A motion controller of 4.5 kg has to hang beside a frame rail, over the space where an operator puts the feet. The rail is a 40 mm high steel tube with 4 mm corners; measure out from its side face and down from its top. The controller is 226 mm wide, 180 along the rail and 210 high. Its near side is 7 mm out and its underside 368 mm down, with four M4 threads at 40 and 200 mm out, 55 mm either side of its middle. Whatever holds it may reach 20 mm below the controller and may let it tilt by 2°. Forty are built a year.

One L of 3 mm S235 does it: a floor under the controller and a back that runs up to the rail, where it is welded. A frame of tubes would need more cuts and welds to carry 44 N.

The back is 3 mm thick in the 7 mm gap, so the controller clears it by 4, just outside the bend's 3 mm inside radius. It stops 5 mm below the rail's top, on the flat under the rounded corner, and overlaps the rail by 35 mm.

At the fold the moment of the controller and of the floor's own 1 kg is 44 x 118.5 + 9.7 x 115 = 6,300 N mm on 180 x 3² / 6 = 270 mm³, or 23 MPa. Stiffness is closer: over 328 mm of free back the slope is 6,300 x 328 / (210,000 x 405) = 0.024 rad, or 1.4°. The floor's bend as far as the near screws adds 0.1°, which makes about 1.5° of the 2° allowed.

The cut edges are broken by 0.3 mm, since feet and hands come near.

CAD program (OpenSCAD, mm):

```openscad
// Controller shelf. Hangs from the middle cross rail, above the operator's feet
// The origin is under the controller's middle, on the floor's upper face: 120 out from the rail's side face
// and 368 below its top. x points away from the rail, z up.
// TOP_Z, MIDDLE_X and CONTROLLER_AT are places in the whole machine.

$fn = 96;

EDGE_BREAK = 0.3;  // the chamfer on cut edges that hands meet
CLEARANCE = 4.5;   // for M4
TOP_Z = 640;
POST = 60;
MIDDLE_X = 690;    // centre of the rail, which is POST wide
TRAY_T = 3;
CONTROLLER = [226, 180, 210];
CONTROLLER_AT = [840, 310, 272];
CONTROLLER_SCREWS = [80, 55];

rail = MIDDLE_X + POST / 2 - CONTROLLER_AT.x;
top = TOP_Z - CONTROLLER_AT.z;

front = CONTROLLER.x / 2;
height = top - 5;
width = CONTROLLER.y;
bend = [rail + 2 * TRAY_T, TRAY_T];  // centre of the bend, in x and z
eps = 0.01;

// The space inside the angle of floor and wall, with radius r about the bend's centre
module inside(r, over = 0) {
    floor_l = front - bend.x + over;
    wall_l = height - bend.y + over;
    translate(bend)
        hull() {
            circle(r);
            translate([-r, 0]) square([r + floor_l, wall_l]);
            translate([0, -r]) square([floor_l, r + wall_l]);
        }
}

// Everything within the sheet's outer face, chamfered at both sides
module outer_body() {
    hull() {
        linear_extrude(width - 2 * EDGE_BREAK, center = true) inside(2 * TRAY_T);
        linear_extrude(width, center = true) inside(2 * TRAY_T - EDGE_BREAK);
    }
}

// The space above the sheet's inner face, widened by the chamfer at both sides
module inner_space() {
    linear_extrude(width + 2, center = true) inside(TRAY_T, 1);
    for (side = [0, 1])
        mirror([0, 0, side])
            hull() {
                translate([0, 0, width / 2 - EDGE_BREAK])
                    linear_extrude(eps) inside(TRAY_T, 1);
                translate([0, 0, width / 2 + eps])
                    linear_extrude(1) inside(TRAY_T + EDGE_BREAK + eps, 1);
            }
}

// Chamfers along the front of the floor and the top of the wall
module end_chamfers() {
    linear_extrude(width + 2, center = true)
        for (p = [[front, 0], [front, -TRAY_T], [rail, height], [rail + TRAY_T, height]])
            translate(p) circle(EDGE_BREAK, $fn = 4);
}

difference() {
    rotate([90, 0, 0])
        difference() {
            outer_body();
            inner_space();
            end_chamfers();
        }

    // Clearance holes for the controller's screws
    for (x = [-1, 1], y = [-1, 1])
        translate([x * CONTROLLER_SCREWS.x, y * CONTROLLER_SCREWS.y, -TRAY_T - 1])
            cylinder(d = CLEARANCE, h = TRAY_T + 2);
}
```
